Heat has to cross from the underside of a circuit board to an aluminium sheet, 102 x 72, without any current following it. Origin: centre of both.

Four nylon spacers, 7 across and 0.5 thick, set the gap at (±46, ±31.25), and the clamping screws run through them. Your part fills the rest of the gap and must not stop the spacers from seating.

Soldered leads come through the board at (–25, –22), (14, –22), (8, 24), (48, 17) and (40, –16.3). The joints need 10 mm of free diameter. The aluminium is cut away to 15 mm diameter at the same places, and its bare edge should be shielded from the joints.

The board's underside is uneven with solder, and the voltage is up to 54.6 V. We build 30,000 a year.

The gap is fixed at 0.5 by the spacers, so the pad must be soft and a little thicker. I take filled silicone sheet of 0.6, squeezed by 17%, which lets it settle round the solder and touch both faces.

It covers the full 102 x 72 of the aluminium. At each lead the hole is 11 mm, against 15 in the metal. The pad therefore overhangs the metal's edge by 2 mm there and lengthens the path from joint to aluminium.

At the corners I cut notches instead of round holes. Even a tight hole for a 7 mm spacer at (46, 31.25) would leave only 1.25 mm of soft sheet outside it, which would tear. The notches clear the spacers by 1 mm. A steel-rule die holds soft sheet to about ±0.3 and the squeezed silicone spreads besides, so with a close fit of 0.15 it could get under a spacer and keep it from seating. Each notch therefore reaches 9.5 x 9.25 in from the sheet's corner. A steel-rule die cuts the whole outline in one stroke.

The model, in build123d:

```python
"""Thermal pad."""

from build123d import *

SIDES = NEAR, FAR = -1, 1
NOTCH_PLAY = 1  # the die holds ±0.3, and squeezed silicone spreads
CLEAR = 3.2
WASHER_D = 7
PITCH = 23
BOARD_HOLES = (4 * PITCH, 62.5)
SPREADER = (102, 72)
THERMAL_T = 0.6
THERMAL_RELIEF = 11
LEAD_PADS = {"GND": ("J5", -25, -22), "P-": ("J6", 14, -22), "B+": ("J7", 8, 24), "P+": ("J8", 48, 17)}
CHARGE_PADS = (40, -14)


def sheet(length, width, thickness, corner=2, holes=()):
    """A flat piece with round corners; holes are (x, y, diameter)."""
    with BuildPart() as flat:
        with BuildSketch():
            RectangleRounded(length, width, corner)
            for x, y, d in holes:
                with Locations((x, y)):
                    Circle(d / 2, mode=Mode.SUBTRACT)
        extrude(amount=thickness)
    return flat.part


def board_holes():
    return [(a * BOARD_HOLES[0] / 2, b * BOARD_HOLES[1] / 2, CLEAR) for a in SIDES for b in SIDES]


def under_board(thickness, relief):
    """Open round each soldered lead, where the insulating pad overhangs the metal."""
    reliefs = [(x, y, relief) for _, x, y in LEAD_PADS.values()] + [(CHARGE_PADS[0], CHARGE_PADS[1] - 2.3, relief)]
    return sheet(*SPREADER, thickness, holes=board_holes() + reliefs)


notch = [size - holes + WASHER_D + 2 * NOTCH_PLAY for size, holes in zip(SPREADER, BOARD_HOLES)]
with BuildPart() as pad:
    add(under_board(THERMAL_T, THERMAL_RELIEF))
    with GridLocations(*SPREADER, 2, 2):  # the screws clamp through spacers in these notches
        add(sheet(*notch, THERMAL_T, WASHER_D / 2), mode=Mode.SUBTRACT)

result = pad.part
```
